This frame joins a vacuum pump's oil-bathed stack to its motor, carries the vacuum inlet, and keeps leaked shaft oil off the motor; 4,000 a year. From the shaft axis (x right seen from the motor, y up) and front face z=0, it takes the stack's 4 mm dowels at (±25, -6), M4 bolts at 45° on 52 mm and 6 mm port with 7x1.5 O-ring at (-10, 21), the case's M4 screws at (±30.4, -30.4) and (±27.5, 55.5), a 10x22x7 seal, a 14 mm coupling from z=13.5, and at z=32.5 the motor's 83 mm spigot and M6 screws at 45° on 104 mm. Underneath, a base meets it at y=-50 (M5 at x=±33, z=15); on top, an M20x1 fitting, 20x1.5 O-ring and 18.6 mm strainer at (-10, 60, 15.5); and on its back at z=30 a handle (M4 at ±25, 52.5) pulls up with 185 N, 47 mm behind.

Legs, bosses, windows and a hollow coupling room in one piece call for a die casting, here A380, machined on its joint faces. The dowel holes and the 22 mm seal seat are bored from the front in one set-up, so stack and seal share a line. The dowel holes are 3.98 mm, for a press fit.

A 5 mm web divides the oil side from the coupling room. That room has a window in each side and a 4.2 mm weep hole at the bottom, so leaked oil runs out before it can rise to the motor shaft.

The inlet runs through drilled ducts of 7 and 6 mm. Die-cast walls can be porous, so the machined frame is resin-sealed and leak-tested. O-ring seats 1.15 mm deep squeeze the 1.5 mm cord by 23%.

The handle levers on the top edge, 7.5 mm above its screws: 185 x 47 / 7.5 = 1,160 N, or 580 N on each M4 thread. Pockets in the soles and lobes in the room thin the thick corners.

The part in CadQuery (millimetres):

```python
"""Frame."""

import cadquery as cq
from math import cos, radians, sin, sqrt, tan

PITCH = {3: 0.5, 4: 0.7, 5: 0.8, 6: 1}
DRAFT, CORE_DRAFT = 1, 2
STOCK = 0.4  # on the machined faces of die castings


def polar(r, angle):
    return r * cos(radians(angle)), r * sin(radians(angle))


def pair(x, y):
    return [(-x, y), (x, y)]


def square(circle):
    return [polar(circle / 2, angle) for angle in (45, 135, 225, 315)]


OUTLINE_R, BLOCK_W, BLOCK_TOP = 47, 63, 60
LEG_DROP, LEG_INNER, LEG_FRONT = 50, 23, 2
PARTING, FRAME_L, SEAT = 25, 30, 32.5
FLANGE_W, FLANGE_R, BOSS_D, BOSS_FRONT = 87, 7, 12, 14
MOTOR_BOLTS = square(104)
VENT_H, VENT_FROM, VENT_TO = 18, 18.5, 28.5
DIMPLES = pair(32, -44)
WEB, ROOM_D, REGISTER_D, REGISTER_H = 5, 82, 83, 2
SEAL_D, SEAL_LEAD, SEAL_FLOOR, SHAFT_HOLE = 22, 0.6, 10, 14  # lip seal 10 x 22 x 7
LEG_BOLTS = (-33, 33)
LEG_BOLT_AT = 15
HANDLE_BOLTS = pair(25, 52.5)
ROOM_LOBES = [(-28, 28, 15, 40.5), (-28.5, -20, 20, 48.6), (0, 28.5, 20, 48.6), (3, 20.5, 40, 57),
              (-40.5, 40.5, -30.5, -8), (-30.5, 30.5, -37, -20)]  # from and to in x and in y
SOLE_POCKETS = [(7.7, 5.6, 12.5), (23.2, 7.6, 8.5)]  # station, length and depth
JOINT_CORES = pair(10, 55.5)  # either side of the inlet
FACE_TAP, MOTOR_TAP, HANDLE_TAP, LEG_TAP = 10.5, 14, 10.5, 9
WEEP_D, WEEP_AT = 4.2, 26  # drains the coupling room if the seal leaks
INLET_X, INLET_AT = -10, 15.5
INLET_THREAD, INLET_TAP, INLET_LEDGE, INLET_FLOOR = 20, 10.5, 12, 14  # M20 x 1
INLET_WELL, INLET_SPOT, INLET_RECESS, PORT_RECESS, RING_SEAT = 16, 27, 24, 10, 1.15  # seats of 1.5 O-rings
DUCT_D, DUCT_AT, PORT_D, PORT = 7, 11, 6, (INLET_X, 21)
CASE_BOLTS = [polar(43, 225), polar(43, 315)] + pair(27.5, 55.5)
TIE_BOLTS = square(52)
DOWELS = pair(25, -6)
DOWEL_D = 4
DOWEL_SINK = 8
DOWEL_TIGHT = 0.02


def keyhole(plane, radius, width, top, corner, waist=2):
    """The section of frame and case: a round belly under a square block."""
    half = width / 2
    neck = sqrt((radius + waist) ** 2 - (half + waist) ** 2)
    share = radius / (radius + waist)
    x, y = (half + waist) * share, neck * share  # where the waist meets the belly
    return (
        plane.moveTo(half, top - corner)
        .tangentArcPoint((half - corner, top), relative=False)
        if False
        else plane.moveTo(half, top - corner)
        .threePointArc((half - corner + corner * cos(radians(45)), top - corner + corner * sin(radians(45))),
                       (half - corner, top))
        .lineTo(corner - half, top)
        .tangentArcPoint((-half, top - corner), relative=False)
        .lineTo(-half, neck)
        .tangentArcPoint((-x, y), relative=False)
        .threePointArc((0, -radius), (x, y))
        .tangentArcPoint((half, neck), relative=False)
        .close()
    )


def turned(profile):
    """A solid of revolution about Z through (r, z) points."""
    return cq.Workplane("XZ").polyline(profile).close().revolve(360, (0, 0, 0), (0, 1, 0))


def bore(d, depth):
    """A flat-bottomed hole down from z = 0."""
    return cq.Workplane("XY").circle(d / 2).extrude(-depth)


def drilled(d, depth):
    """A blind hole down from z = 0, with the drill's point."""
    return turned([(0, 0), (d / 2, 0), (d / 2, -depth), (0, -depth - 0.3 * d)])


def tapped(d, depth):
    """A blind thread down from z = 0, drilled two pitches deeper."""
    core, deep = d - PITCH[d], depth + 2 * PITCH[d]
    return turned([(0, 0), (d / 2, 0), (d / 2, -depth), (core / 2, -depth), (core / 2, -deep), (0, -deep - 0.3 * core)])


def peg(d, height, taper=DRAFT):
    """A drafted post or core pin, standing on z = 0; it hangs if the height is negative."""
    return turned([(0, 0), (d / 2, 0), (d / 2 - abs(height) * tan(radians(taper)), height), (0, height)])


def pad(plane, origin, width, height, corner, depth, taper):
    """A drafted block with rounded corners, centred on its origin."""
    section = cq.Sketch().rect(width, height).vertices().fillet(corner)
    return cq.Workplane(plane, origin=origin).placeSketch(section).extrude(depth, taper=taper)


def top_of(x, y, z):
    """A place on an upward face of a shaft-line piece."""
    return cq.Location((x, y, z), (1, 0, 0), -90)


def under(x, y, z):
    return cq.Location((x, y, z), (1, 0, 0), 90)


def front(x, y, z):
    return cq.Location((x, y, z), (0, 1, 0), 180)


def rear(x, y, z):
    return cq.Location((x, y, z))


def placed(tool, *places):
    """Copies of a tool at the given places."""
    solid = tool.solids().val()
    return cq.Compound.makeCompound([solid.moved(place) for place in places])


def frame_vent():
    """What the side core forms: a window into the coupling room."""
    return pad("YZ", (-OUTLINE_R - 1, 0, (VENT_FROM + VENT_TO) / 2),
               VENT_H + 0.4, VENT_TO - VENT_FROM + 0.4, 1.2, 10, CORE_DRAFT)


def frame_body():
    """The outside of the frame; it is drafted both ways from the parting."""
    grow = PARTING * tan(radians(DRAFT))
    outline = (OUTLINE_R + grow, BLOCK_W + 2 * grow, BLOCK_TOP + grow, 2.5 + grow)
    legs = pair((FLANGE_W / 2 + LEG_INNER) / 2, -LEG_DROP - STOCK - grow + 18)
    leg_w = FLANGE_W / 2 - LEG_INNER
    parting = (0, 0, PARTING)
    rise = FRAME_L - PARTING

    x, y = MOTOR_BOLTS[0]
    boss = (
        cq.Workplane("back", origin=(x, y, PARTING))
        .center(2.5, 0)
        .slot2D(5 + BOSS_D, BOSS_D)
        .extrude(PARTING - BOSS_FRONT, taper=DRAFT)
        .faces("<Z")
        .edges()
        .fillet(2)
    )
    back = (
        keyhole(cq.Workplane("XY", origin=parting), *outline)
        .extrude(rise, taper=DRAFT)
        .intersect(cq.Workplane("XY", origin=parting).rect(FLANGE_W, 200).extrude(rise, taper=DRAFT))
        .union(cq.Workplane("XY", origin=parting).pushPoints(legs).rect(leg_w, 36).extrude(rise, taper=DRAFT))
    )
    return (
        keyhole(cq.Workplane("back", origin=parting), *outline)
        .extrude(PARTING + STOCK, taper=DRAFT)
        .union(cq.Workplane("back", origin=parting).pushPoints(legs).rect(leg_w, 36)
               .extrude(PARTING - LEG_FRONT, taper=DRAFT))
        .union(back)
        .union(pad("XY", parting, FLANGE_W, FLANGE_W, FLANGE_R, SEAT + STOCK - PARTING, DRAFT))
        .union(boss)
        .union(boss.mirror("YZ"))
    )


def frame_room():
    """What the rear die half forms: the coupling room round its bosses, with lobes that thin the corners."""
    back = SEAT + STOCK
    room = peg(ROOM_D, WEB - back, CORE_DRAFT).translate((0, 0, back))
    for x0, x1, y0, y1 in ROOM_LOBES:
        room = room.union(pad("back", ((x0 + x1) / 2, (y0 + y1) / 2, back), x1 - x0, y1 - y0, 2.5,
                              back - WEB, CORE_DRAFT))
    return (
        room.cut(peg(SEAL_D + 8, SEAL_FLOOR + 2.5 - WEB, 3).translate((0, 0, WEB)))
        .cut(placed(peg(9.5, 11, 3), *[rear(x, y, WEB) for x, y in TIE_BOLTS + DOWELS + CASE_BOLTS[:2]]))
        .cut(pad("XY", (INLET_X, 28.5, WEB), 14.5, 33, 5, DUCT_AT + 6.5 - WEB, 3))  # rib round the inlet duct
    )


def frame_casting():
    casting = (
        frame_body()
        .cut(frame_room())
        .cut(frame_vent())
        .cut(frame_vent().mirror("YZ"))
        .cut(placed(peg(4, -1.5, 20), *[front(x, y, LEG_FRONT) for x, y in DIMPLES]))
        .cut(placed(peg(SEAL_D - 2 * STOCK, -SEAL_FLOOR, 2), front(0, 0, -STOCK)))
        .cut(placed(peg(SHAFT_HOLE + 1, -SEAL_FLOOR - 4, 2), front(0, 0, -STOCK)))
        .cut(placed(peg(5.4, -6.4, 4), *[front(INLET_X + x, y, -STOCK) for x, y in JOINT_CORES]))
        .cut(placed(peg(PORT_D - 0.6, -7, 3), front(*PORT, -STOCK)))
        .cut(placed(peg(3, -FACE_TAP - 1, 1.5), *[front(x, y, -STOCK) for x, y in CASE_BOLTS],
                    *[rear(x, y, FRAME_L) for x, y in HANDLE_BOLTS]))
        .cut(placed(peg(4.6, -MOTOR_TAP - 2.5, 2), *[rear(x, y, SEAT + STOCK) for x, y in MOTOR_BOLTS]))
        .cut(placed(peg(INLET_WELL + 1, -INLET_FLOOR - 1, CORE_DRAFT), top_of(INLET_X, BLOCK_TOP + 1, INLET_AT)))
        .cut(placed(peg(DUCT_D - 0.6, PORT[1] + INLET_FLOOR - BLOCK_TOP, CORE_DRAFT),
                    top_of(INLET_X, BLOCK_TOP - INLET_FLOOR, DUCT_AT)))
        .cut(placed(peg(3.8, -LEG_TAP - 2.5, 2.5), *[under(x, -LEG_DROP - 1, LEG_BOLT_AT) for x in LEG_BOLTS]))
    )
    for z, length, depth in SOLE_POCKETS:
        for x in LEG_BOLTS:
            casting = casting.cut(pad("ZX", (x, -LEG_DROP - 1, z), length, 14, 1.5, depth, 2.5))
    return casting


frame = (
    frame_casting()
    .intersect(cq.Workplane("XY").box(200, 150, SEAT, centered=(True, False, False)).translate((0, -LEG_DROP, 0)))
    .cut(cq.Workplane("XY").circle(SEAL_D / 2).extrude(SEAL_FLOOR))
    .cut(peg(SEAL_D + 2 * SEAL_LEAD, 2, 30))  # lead-in for the seal
    .cut(placed(tapped(4, FACE_TAP), *[front(x, y, 0) for x, y in CASE_BOLTS + TIE_BOLTS]))
    .cut(placed(bore(DOWEL_D - DOWEL_TIGHT, DOWEL_SINK + 0.5), *[front(x, y, 0) for x, y in DOWELS]))
    .cut(placed(drilled(DOWEL_D - 0.2, DOWEL_SINK + 1.5), *[front(x, y, 0) for x, y in DOWELS]))
    .cut(placed(bore(WEEP_D, LEG_DROP - ROOM_D / 2 + 1), under(0, -LEG_DROP, WEEP_AT)))
    .cut(placed(bore(PORT_RECESS, RING_SEAT), front(*PORT, 0)))
    .cut(placed(drilled(PORT_D, DUCT_AT), front(*PORT, 0)))
    .cut(placed(bore(REGISTER_D, REGISTER_H + 0.5), rear(0, 0, SEAT)))
    .cut(placed(tapped(6, MOTOR_TAP), *[rear(x, y, SEAT) for x, y in MOTOR_BOLTS]))
    .cut(placed(tapped(4, HANDLE_TAP), *[rear(x, y, FRAME_L) for x, y in HANDLE_BOLTS]))
    .cut(placed(tapped(5, LEG_TAP), *[under(x, -LEG_DROP, LEG_BOLT_AT) for x in LEG_BOLTS]))
    .cut(placed(cq.Workplane("XY").circle(INLET_SPOT / 2).extrude(1), top_of(INLET_X, BLOCK_TOP, INLET_AT)))
)
for d, depth in ((INLET_RECESS, RING_SEAT), (INLET_THREAD, INLET_TAP), (INLET_THREAD - 1, INLET_LEDGE)):
    frame = frame.cut(placed(bore(d, depth), top_of(INLET_X, BLOCK_TOP, INLET_AT)))
frame = frame.cut(placed(drilled(DUCT_D, BLOCK_TOP - PORT[1] + 2), top_of(INLET_X, BLOCK_TOP, DUCT_AT)))

result = frame
```
